- Cross wall in an underwater vehicle's float, behind two upright thrusters. It adds buoyancy and carries the blocks behind it.
- Datum: the vehicle's centre line, the top of its frame, and the front face of the aft blocks.
- Aft blocks: 1,300 mm wide and 500 mm high, bonded to the wall's rear. The float's top is at 530 mm.
- Middle of the float: 610 mm wide, from 0 to 530 mm high, between the thrusters. It is bonded to the wall's front and holds the wall.
- Frame: two lengthwise square-edged bars, with outer faces at 430 mm each side, reach from 0 down to −80 mm. Side plates stand at 720 mm each side.
- Thruster ducts come to 113 mm ahead of the blocks and need at least 50 mm of free water.
- Outboard of the bars, foam may reach down to −150 mm.
- Sea pressure of 100 bar, and the thrusters' wash.
- 12 a year.

The ducts set the thickness: 113 mm less 50 mm of free water allows 63 mm. I take 52 mm, which leaves 61 mm for the flow.

The wall is 1,436 mm wide, 2 mm short of the side plates at each end. Over the frame it starts 1 mm above the bars. Outboard of them there is room below, so two skirts go down to −135 mm, 4 mm clear of the bars, and add buoyancy.

The corner between each skirt and the wall's underside has a radius of 5 mm, which clears the bar's square upper edge by 0.9 mm. A radius of 12 mm would run 1.6 mm into that edge, and the wall would not seat.

On the thruster side, the wall's outboard edges and the skirts' lower edges are rounded to 30 mm; the top edge stays square. The skirts' outer corners have a radius of 40 mm, so that this rounding can run on round them. The rear and the middle of the front stay flat for bonding. The wall is routed from a foam slab, with the outline and the rounding cut from the same side. The foam must be a grade proved at 100 bar.

CAD program (FreeCAD, mm):

```python
"""Foam bulkhead. The cross wall behind the upright thrusters; it reaches down outboard of the frame's bars.

On the thruster side its outboard edges and the skirts' lower edges are rounded.
y runs up, with the frame's top at y = 930; z runs forward from the front face of the aft blocks.
"""

import math
import FreeCAD as App
import Part
from FreeCAD import Vector

HALF_WIDTH = 750
FENDER = 20
SIDE = HALF_WIDTH - FENDER
BOX_W = 60
BOX_H = 80
PLATE = 10
UPPER = 850  # underside of the upper frame
FOAM_SEAT = UPPER + BOX_H
SPINE_X = 400
FOAM_X = SIDE - PLATE - 2
FOAM_TOP = 1460
SKIRT_BOTTOM = 795
FOAM_EDGE_R = 30
BULKHEAD = 52


def face_of(bends):
    """A face from (start, middle, end) at each corner, with straight lines between the corners."""
    edges = []
    for (a, m, b), following in zip(bends, bends[1:] + bends[:1]):
        if (a - b).Length > 1e-6:
            edges.append(Part.Arc(a, m, b).toShape())
        if (b - following[0]).Length > 1e-6:
            edges.append(Part.LineSegment(b, following[0]).toShape())
    return Part.Face(Part.Wire(edges))


def outline(corners):
    """A face through corners (x, y) or (x, y, radius)."""
    points, bends = [Vector(c[0], c[1], 0) for c in corners], []
    for k, corner in enumerate(corners):
        p, radius = points[k], corner[2] if len(corner) > 2 else 0
        back, ahead = (points[k - 1] - p).normalize(), (points[(k + 1) % len(points)] - p).normalize()
        half = back.getAngle(ahead) / 2
        middle = p + (back + ahead).normalize() * (radius / math.sin(half) - radius) if radius else p
        bends.append((p + back * (radius / math.tan(half)), middle, p + ahead * (radius / math.tan(half))))
    return face_of(bends)


SIDE_BEAM_X = SIDE - PLATE - BOX_W / 2
PAD_X = (SPINE_X + BOX_W / 2, SIDE_BEAM_X - BOX_W / 2)

skirt = PAD_X[0] + 4
# The radius of 5 at the top of each skirt clears the bar's square upper edge.
half = [(skirt, FOAM_SEAT + 1, 5), (skirt, SKIRT_BOTTOM), (FOAM_X, SKIRT_BOTTOM, FOAM_EDGE_R + 10), (FOAM_X, FOAM_TOP)]
foam = outline(half + [(-c[0], *c[1:]) for c in half[::-1]]).extrude(Vector(0, 0, BULKHEAD))
rounded = [
    edge
    for edge in foam.Edges
    if edge.CenterOfMass.z > BULKHEAD - 0.01 and abs(edge.CenterOfMass.x) > skirt + 1
]
foam = foam.makeFillet(FOAM_EDGE_R, rounded)

result = foam
Part.show(result)
```
